- Purpose: keep a soft rubber end seal flat against the plastic end of a linear guide's carriage, and spread the force of its two screws.
- Heights count from the machine bed, widths from the middle.
- Rubber seal, bonded on: 26.6 mm wide, 3.3 to 12.6 mm high, top corners cut 1.4 mm across and 2.2 mm down. Rubber must wrap the outer edge.
- Rail passing through: 12 mm wide, top at 8 mm. The rubber lip needs at least 0.5 mm round it to bend.
- Screws: M2 with 3.5 mm heads at ±7.6 mm, 10.1 mm high, about 200 N each. They are 8 mm long, pass 5 mm of plastic and must enter steel by at least 2.5 mm.
- Grease hole: 1.6 mm, in the middle, 10.1 mm high.
- Wire hooks lie flush in the plastic at 5.8 mm height and end about 7.9 mm from the middle. They must be shut in.
- Needed: 200,000 a year.

With 2.5 mm of screw wanted in the steel, this piece may be 0.5 mm thick at most. I take 0.4 mm strip in DC01, which leaves 2.6 mm of thread engaged.

It is flat with holes, so at 200,000 a year it is pierced and blanked in a press tool, then tumbled. Phosphating gives the rubber a surface to bond to.

The outline stays 0.8 mm inside the seal's rim, so rubber covers the edge. The opening is 13.2 mm wide and reaches 8.6 mm high, 0.6 mm clear of the rail, which frees the lip. The legs start 6.6 mm from the middle and so cover the ends of the wire hooks.

Screw holes are 2.2 mm, and the heads bear directly on steel. Outline corners are rounded to 0.3 mm.

CAD program (CadQuery, mm):

```python
"""Seal backing, laid flat: Y is the height above the machine bed, Z runs outward from the plastic."""

from math import sqrt
import cadquery as cq

RAIL_W = 12
RAIL_H = 8
RAIL_EDGE = 0.4
SCREW_X, SCREW_Z = 7.6, 10.1
SCREW_HOLE_D = 2.2
CAP_W = 26.6
CAP_TOP = 12.6
CAP_BOTTOM = 3.3
CORNER_W = 1.4
CORNER_H = 2.2
OIL_D = 1.6
LIP_RELIEF = 0.6
BACKING_T, BACKING_INSET, BACKING_R = 0.4, 0.8, 0.3


def pair(x, z):
    return [(-x, z), (x, z)]


def end_holes(depth):
    """The holes for the two screws and the oil."""
    return (
        cq.Workplane("XY")
        .pushPoints(pair(SCREW_X, SCREW_Z))
        .circle(SCREW_HOLE_D / 2)
        .pushPoints([(0, SCREW_Z)])
        .circle(OIL_D / 2)
        .extrude(depth)
    )


def rail_top(gap, depth):
    """The rail's top and sides at a gap."""
    return (
        cq.Workplane("XY")
        .box(RAIL_W + 2 * gap, RAIL_H + gap, depth, centered=(True, False, False))
        .edges("|Z and >Y")
        .chamfer(RAIL_EDGE + gap * (2 - sqrt(2)))
    )


def backing_blank():
    half, bottom, top = CAP_W / 2 - BACKING_INSET, CAP_BOTTOM + BACKING_INSET, CAP_TOP - BACKING_INSET
    return (
        cq.Workplane("XY")
        .polyline([
            (-half, bottom),
            (half, bottom),
            (half, top - CORNER_H),
            (half - CORNER_W, top),
            (-half + CORNER_W, top),
            (-half, top - CORNER_H),
        ])
        .close()
        .extrude(BACKING_T)
        .cut(rail_top(LIP_RELIEF, BACKING_T))
    )


backing = (
    backing_blank()
    .edges("|Z")
    .fillet(BACKING_R)
    .cut(end_holes(BACKING_T))
)

result = backing
```
